A floor robot's right wheel swings on its own gearbox. This part closes the gearbox on the wheel's side and carries the motor. Datum: wheel axis, x forward, y up, z = 0 at the joint with the gear case, +z into the case.

- Wheel: 68 mm diameter, z −2.8 to −19.8; hollow on this side, 54 mm across and clear to z −8.3. Its bush, 12 mm across, fills z −8 to 0, with a 16 mm flange at −8 to −6.
- Gear pins, 2 mm: (22.1, −3.9) and (39.9, −1.4).
- Motor: (50.1, 7.8), 6.5 mm boss, two M2.5 screws 17 mm apart.
- Case screws, 2.2 mm: (−21.8, 3.9), (35.1, 13.2), (43.9, −16.2).
- Pivot: 4 mm steel shaft at (56, −10), which the gear case guides at z 9.6 to 11.8; chassis lug at z −21.
- At 26° drop it must push a switch lever with an edge that stands at x 58, y 25 to 36, when level.
- Load: 15 N at the wheel, spring and upper stop 22 mm outboard of its middle; 0.6 N m peak.
- Indoor dust. 100,000 a year, no reaming.

The wheel's offset from spring and stop twists this part by 15 × 22 = 330 N mm, so the pivot needs a long hold. An 8 mm tube runs to z −20.5, half a millimetre short of the lug. A 1.6 mm gusset braces it toward the wheel and ends about 3 mm short of the tyre. A full web joins the pivot to the lower case screw and the motor's rim.

Injection-moulded ABS suits the volume and forms plate, tube and switch finger in one piece. The plate is 2.2 mm thick. A 16 mm boss holds the bush on six crush ribs, which absorb moulding scatter. The pin holes are blind and reach 1.3 mm into the plate, so the pins cannot work through. Three lips, 2.5 mm high, centre the gear case before it reaches the pins. The pivot bore is wider along most of its length and guides the shaft closely only at the far end.

The model, in FreeCAD:

```python
"""Right arm plate."""

import math

import FreeCAD as App
import Part
from FreeCAD import Vector

WALL = 2
THIN = 1.6  # the gusset, at its root
DRAFT = 0.6  # degrees
LEAN = math.tan(math.radians(DRAFT))
SMALL_CLEAR = 2.5
SMALL_BOSS = 5.2
SEAT_PLAY, RIB_R, RIB_BITE = 0.05, 0.6, 0.1  # on the radius: a moulded seat is that wide, and its crush ribs that tight
LEAD = 0.3  # lead-in of holes, seats and shaft ends


def polar(r, angle, at=(0, 0)):
    return at[0] + r * math.cos(math.radians(angle)), at[1] + r * math.sin(math.radians(angle))


PINION, FIRST_WHEEL = (0.5, 11, 0.3), (0.5, 44, -0.3)
FIRST_PINION, SECOND_WHEEL = (0.6, 12, 0.3), (0.6, 48, -0.3)
SECOND_PINION = (0.8, 12, 0.3)
WHEEL_GEAR = (0.8, 44, -0.3)
CASE_T = 2.2
GEAR_PIN = 2
PIN_SEAT = 1.3
THRUST_D, THRUST_H = 5.2, 0.3  # pads on plate and case that hold the cored backs of the gears, and their gates, off the wall
BUSH_D, BUSH_L, BUSH_FLANGE = 12, 8, 2  # flanged sintered bush 8 x 12 x 8
WHEEL_BOX = {"out": WHEEL_GEAR, "by": SECOND_PINION, "ways": (-10, 8, 42), "screws": ((0, 170), (2, 108), (2, -75)), "pitch": 17, "boss": 6.5}
WHEEL_R = 34
ARM_X = 123.8
PIVOT = (56, 24)
PIVOT_D = 4
WELL_X = (102.8, 136.2)
FINGER_Y = 58
PIVOT_BOSS, PIVOT_GUSSET = 9, 20  # the gusset braces the plate's pivot tube, and runs that far toward the wheel


def outline(*points):
    """A polygon, as thick as the plate; a third number rounds that corner."""
    corners = [Vector(p[0], p[1], -CASE_T) for p in points]
    solid = Part.Face(Part.makePolygon(corners + corners[:1])).extrude(Vector(0, 0, CASE_T))
    for x, y, r in (p for p in points if len(p) == 3):
        middle = Vector(x, y, -CASE_T / 2)
        solid = solid.makeFillet(r, [e for e in solid.Edges if e.CenterOfMass.distanceToPoint(middle) < 0.01])
    return solid


def disc(r, z0, z1, at=(0, 0)):
    """A disc drawn from z0 to z1. It narrows on the way by the draft, which a wall of 3 or less goes without."""
    height, base, way = abs(z1 - z0), Vector(at[0], at[1], z0), Vector(0, 0, z1 - z0)
    if height > 3.01:
        return Part.makeCone(r, r - height * LEAN, height, base, way)
    return Part.makeCylinder(r, height, base, way)


def sector(r0, r1, start, end, at, height):
    a0, a1, a2 = [Vector(*polar(r0, angle, at), 0) for angle in (start, (start + end) / 2, end)]
    b0, b1, b2 = [Vector(*polar(r1, angle, at), 0) for angle in (start, (start + end) / 2, end)]
    wire = Part.Wire([
        Part.Arc(b0, b1, b2).toShape(),
        Part.LineSegment(b2, a2).toShape(),
        Part.Arc(a2, a1, a0).toShape(),
        Part.LineSegment(a0, b0).toShape(),
    ])
    return Part.Face(wire).extrude(Vector(0, 0, height))


def lead_in(at, d, mouth, floor):
    """The chamfer at the mouth of a hole that runs toward floor."""
    return Part.makeCone(d / 2 + LEAD, d / 2 - LEAD, 2 * LEAD, Vector(at[0], at[1], mouth), Vector(0, 0, floor - mouth))


def pilot(at, d, mouth, floor):
    """A hole that tapers from its mouth, as a core pin leaves it."""
    return [disc(d / 2, mouth, floor, at), lead_in(at, d, mouth, floor)]


def crush_ribs(d, mouth, floor):
    """Six ribs in a bore grip that diameter: they take up the moulding's scatter without straining its wall."""
    ribs = []
    neck = mouth + 2 * LEAD
    neck_r = RIB_R - abs(mouth - floor) / 100
    for angle in range(15, 360, 60):
        x, y = polar(d / 2 + RIB_R - RIB_BITE, angle)
        profile = Part.makePolygon([
            Vector(0, 0, floor),
            Vector(RIB_R, 0, floor),
            Vector(neck_r, 0, neck),
            Vector(RIB_R - LEAD, 0, mouth),
            Vector(0, 0, mouth),
            Vector(0, 0, floor),
        ])
        rib = Part.Face(profile).revolve(Vector(0, 0, 0), Vector(0, 0, 1), 360)
        ribs.append(rib.translated(Vector(x, y, 0)))
    return ribs


def seat(d, mouth, floor):
    """The seat of a bush or bearing on the piece's axis."""
    r, depth = d / 2 + SEAT_PLAY, abs(mouth - floor)
    bore = Part.makeCone(r + depth * LEAN, r, depth, Vector(0, 0, mouth), Vector(0, 0, floor - mouth))
    return [bore, lead_in((0, 0), 2 * r, mouth, floor)]


def tip_r(gear):
    module, teeth, shift = gear
    return module * (teeth / 2 + shift + (0.9 if shift > 0 else 1))


def meshes(box):
    """The three meshes from the output back to the motor."""
    return (box["out"], box["by"]), (SECOND_WHEEL, FIRST_PINION), (FIRST_WHEEL, PINION)


def axles(box):
    """Output, second gear, first gear and motor."""
    points = [(0, 0)]
    for (driven, driver), way in zip(meshes(box), box["ways"]):
        points.append(polar(driven[0] * (driven[1] + driver[1]) / 2, way, points[-1]))
    return points


def rooms(box):
    return [tip_r(gear) + 0.8 for gear in (box["out"], SECOND_WHEEL, FIRST_WHEEL)] + [box["pitch"] / 2 + 3]


def case_points(box, places, beyond):
    return [polar(rooms(box)[k] + WALL + beyond, way, axles(box)[k]) for k, way in places]


def case_screws(box):
    return case_points(box, box["screws"], 1.2)


def motor_screws(box):
    return [polar(box["pitch"] / 2, box["ways"][2] + turn_by, axles(box)[3]) for turn_by in (90, -90)]


def case_plan(box):
    discs = [disc(r + WALL, -CASE_T, 0, at) for at, r in zip(axles(box), rooms(box))]
    return discs + [disc(SMALL_BOSS / 2, -CASE_T, 0, at) for at in case_screws(box)]


def motor_plate(box, more):
    """The flat half of a gearbox, which carries the motor and the gear pins."""
    solids = case_plan(box) + more
    body = solids[0].multiFuse(solids[1:]).removeSplitter()
    square = sum(box["ways"][:2]) / 2 + 90
    raised = []
    for k, way in ((1, square), (1, square + 180), (3, box["ways"][2])):  # lips that locate the case before it meets the pins
        raised.append(sector(rooms(box)[k] - 1.2, rooms(box)[k], way - 15, way + 15, axles(box)[k], 2.5))
    second, first, motor = axles(box)[1:]
    raised.append(disc(THRUST_D / 2, 0, THRUST_H, first))
    body = body.multiFuse(raised).removeSplitter()
    cuts = []
    for at, mouth in ((first, THRUST_H), (second, 0)):
        cuts += pilot(at, GEAR_PIN - 0.02, mouth, -PIN_SEAT)
    cuts += pilot(motor, box["boss"] + 0.1, -CASE_T, 0)
    cuts += [disc(2.8 / 2, -CASE_T, 0, at) for at in motor_screws(box)]
    cuts += [disc(SMALL_CLEAR / 2, -CASE_T, 0, at) for at in case_screws(box)]
    for tool in cuts:
        body = body.cut(tool)
    return body


ARM_PIVOT = (PIVOT[0], PIVOT[1] - WHEEL_R)


def tangent(a, a_r, b, b_r):
    """The ends of the line that touches two circles, on the right of the way from a to b."""
    angle = math.degrees(math.atan2(b[1] - a[1], b[0] - a[0]) - math.acos((a_r - b_r) / math.dist(a, b)))
    return polar(a_r, angle, a), polar(b_r, angle, b)


def pivot_web():
    """Spreads from the pivot's boss to the lower case screw and to the motor's rim."""
    first, motor = axles(WHEEL_BOX)[2:]
    screw, boss, rim = (case_screws(WHEEL_BOX)[2], SMALL_BOSS / 2), (ARM_PIVOT, PIVOT_BOSS / 2), (motor, rooms(WHEEL_BOX)[3] + WALL)
    return [outline(first, *tangent(*screw, *boss), *tangent(*boss, *rim), motor), disc(PIVOT_BOSS / 2, -CASE_T, 0, ARM_PIVOT)]


finger = outline((FINGER_Y, 14), (FINGER_Y, 36, 1), (FINGER_Y + 4, 36, 1.5), (FINGER_Y + 5, 8), (54, 8))  # trips the lift switch
tube_end = WELL_X[0] + 0.5 - ARM_X
(x, y), toe = ARM_PIVOT, ARM_PIVOT[0] - PIVOT_GUSSET

plate = motor_plate(WHEEL_BOX, pivot_web() + [finger])
bush_tube = disc(BUSH_D / 2 + WALL, -CASE_T, BUSH_FLANGE - BUSH_L)
pivot_tube = disc(4, -CASE_T, tube_end, ARM_PIVOT)

sections = []
for z in (-CASE_T, tube_end):
    half = THIN / 2 - (-CASE_T - z) * LEAN
    sections.append(Part.makePolygon([
        Vector(toe - 1, y - half, z),
        Vector(x, y - half, z),
        Vector(x, y + half, z),
        Vector(toe - 1, y + half, z),
        Vector(toe - 1, y - half, z),
    ]))
slope = Part.Face(Part.makePolygon([
    Vector(toe, y - THIN, -CASE_T),
    Vector(x, y - THIN, -CASE_T),
    Vector(x, y - THIN, tube_end),
    Vector(toe, y - THIN, -CASE_T),
])).extrude(Vector(0, 2 * THIN, 0))
gusset = Part.makeLoft(sections, True, True).common(slope)

plate = plate.multiFuse([bush_tube, pivot_tube, gusset]).removeSplitter()

for tool in seat(BUSH_D, BUSH_FLANGE - BUSH_L, 0):
    plate = plate.cut(tool)
plate = plate.multiFuse(crush_ribs(BUSH_D, BUSH_FLANGE - BUSH_L, 0)).removeSplitter()

for tool in pilot(ARM_PIVOT, PIVOT_D + 0.6, 0, tube_end + 2.5):
    plate = plate.cut(tool)
plate = plate.cut(disc((PIVOT_D + 0.2) / 2, tube_end, tube_end + 2.5, ARM_PIVOT))

result = plate.removeSplitter()
Part.show(result)
```
